Two towing rings at the back of a robot pull with 3 kN each on its rear wall, which is only 4 mm steel, and this part takes their load inside the hull. From the middle of the wall's top edge, each ring's strap has four M10 x 20 bolts at 202 and 232 mm to its side and 19 and 81 mm down, which reach 10 mm past the wall; two rows of six 9 mm holes for M8 screws lie 15 and 91 mm down at 57 mm spacing, and a charging socket with an M22 stem, whose nut must still fit within 20 mm of the wall's inner face, sits 85.5 mm to the right and 42 mm down. The hull is 560 mm wide inside and hosed down from outside; the part goes in after the hull is welded, through an opening in its top that is 490 mm wide; 40 a year.

A thread cut in the 4 mm wall would give an M10 bolt under three turns. A 10 mm plate gives it nearly seven and uses the bolt's whole reach, and no loose nuts have to be held inside the hull. Each of a ring's four bolts then carries 750 N. One plate, 486 x 100 mm, spans both rings, so their pull spreads across the wall instead of dishing it at two spots, and it passes the hull's opening with 2 mm to spare at each end. It is laser-cut from S235, then drilled and tapped: eight M10 for the straps and twelve M8, whose screws draw it flat against the wall on a bed of sealant. A 22.5 mm hole passes the charging socket. With 10 mm of plate its 6 mm nut ends 16 mm from the wall.

The model, in CadQuery:

```python
"""Backing plate."""

import cadquery as cq

TAIL_SCREWS = [((k - 2.5) * 57, -down) for down in (15, 91) for k in range(6)]  # across, and down the rear plate
CHARGE_AT, PANEL_D = (TAIL_SCREWS[4][0], -42), 22.5  # IEC 60947 panel holes
RING_X = 217
RING_DOWN = 50
STRAP_BOLTS = (15, 31)
BACKING_T = 10


def corners(dx, dy, centre=(0, 0)):
    return [(centre[0] + sx * dx / 2, centre[1] + sy * dy / 2) for sx in (1, -1) for sy in (1, -1)]


def strap_bolts():
    return [p for s in (1, -1) for p in corners(2 * STRAP_BOLTS[0], 2 * STRAP_BOLTS[1], (s * RING_X, -RING_DOWN))]


plate = (
    cq.Workplane("XY")
    .moveTo(0, -56)
    .rect(486, 100)
    .extrude(BACKING_T)
    .edges("|Z")
    .fillet(4)
    .faces(">Z")
    .workplane(origin=(0, 0, 0))
    .pushPoints(TAIL_SCREWS)
    .hole(8)
    .pushPoints(strap_bolts())
    .hole(10)
    .pushPoints([CHARGE_AT])
    .hole(PANEL_D)
)

result = plate
```
